This is the pin on which a folding tool's handle turns about the tang of the pliers.

Requirements, measured across the handle from its outer face:
- It passes 5 mm bores through a stack 16 mm wide: 4.5 mm of handle, the 7 mm tang, 4.5 mm of handle.
- An M3 x 4 screw with a 7 mm head closes the far side. Tightening it must squeeze the handle on the tang with about 800 N, for a steady folding friction.
- The tang loads the pin with 2.4 kN, shared by both sides of the handle.
- A fitter must be able to hold it while turning the screw.
- It may stand out 4.5 mm from the handle's face.
- Splashed with water, oiled by the owner.
- Two per tool, 100,000 a year.

To squeeze the stack, the barrel must never bottom under the screw. I make it 15.6 mm long under the head, 0.4 mm less than the stack, so the screw head pulls on the handle and still has 3.6 mm of thread.

The body is 4.9 mm in diameter, 0.1 mm under the bores. The tapped hole reaches past one face of the tang, so the weakest shear section is a ring of 11.8 mm²: 1.2 kN / 11.8 mm² = 100 MPa. Bolt steel 23MnB4, cold headed and hardened, carries this easily and costs little to form. Blackening holds the oil.

The head is a low cone, 9.5 mm across and 2.8 mm high with a 0.7 mm rim. Four round notches in its edge take a pin spanner. They stay outside the body, so they do not weaken it.

CAD program (OpenSCAD, mm):

```openscad
// Pivot barrel.

$fn = 96;

JAW_T = 7;
BORE = 5;
SHEET = 1.5;
BOSS_H = 1.5;
INSIDE = JAW_T + 2 * (BOSS_H + SHEET);
OUTSIDE = INSIDE + 2 * SHEET;
PLAY = 0.1;
BARREL_D = BORE - PLAY;
FRONT_BARREL_L = OUTSIDE - 0.4;
HEAD_D = 9.5;
HEAD_TOP_D = 4.5;
HEAD_H = 2.8;
HEAD_RIM = 0.7;
NOTCH_R = 1.5;
NOTCH_AT = 5.1;
THREAD_D = 3;
THREAD_PITCH = 0.5;
THREAD_L = 5;
THREAD_HOLE = 6;
eps = 0.01;

// As headed, from the floor of the tap hole round to the top of the head.
module barrel_section(length) {
    core = (THREAD_D - THREAD_PITCH) / 2;
    r = BARREL_D / 2;
    polygon([
        [0, THREAD_HOLE - length],
        [core, THREAD_HOLE - length],
        [core, -length],
        [r - 0.2, -length],
        [r, 0.2 - length],
        [r, 0],
        [HEAD_D / 2, 0],
        [HEAD_D / 2, HEAD_RIM],
        [HEAD_TOP_D / 2, HEAD_H],
        [0, HEAD_H]
    ]);
}

module thread(length) {
    translate([0, 0, -length - eps])
        cylinder(d = THREAD_D, h = THREAD_L + eps);
}

// for a pin spanner
module notches() {
    for (a = [0 : 90 : 270])
        rotate([0, 0, a])
            translate([NOTCH_AT, 0, -eps])
                cylinder(r = NOTCH_R, h = HEAD_H + 2 * eps);
}

module barrel(length) {
    difference() {
        rotate_extrude() barrel_section(length);
        thread(length);
        notches();
    }
}

barrel(FRONT_BARREL_L);
```
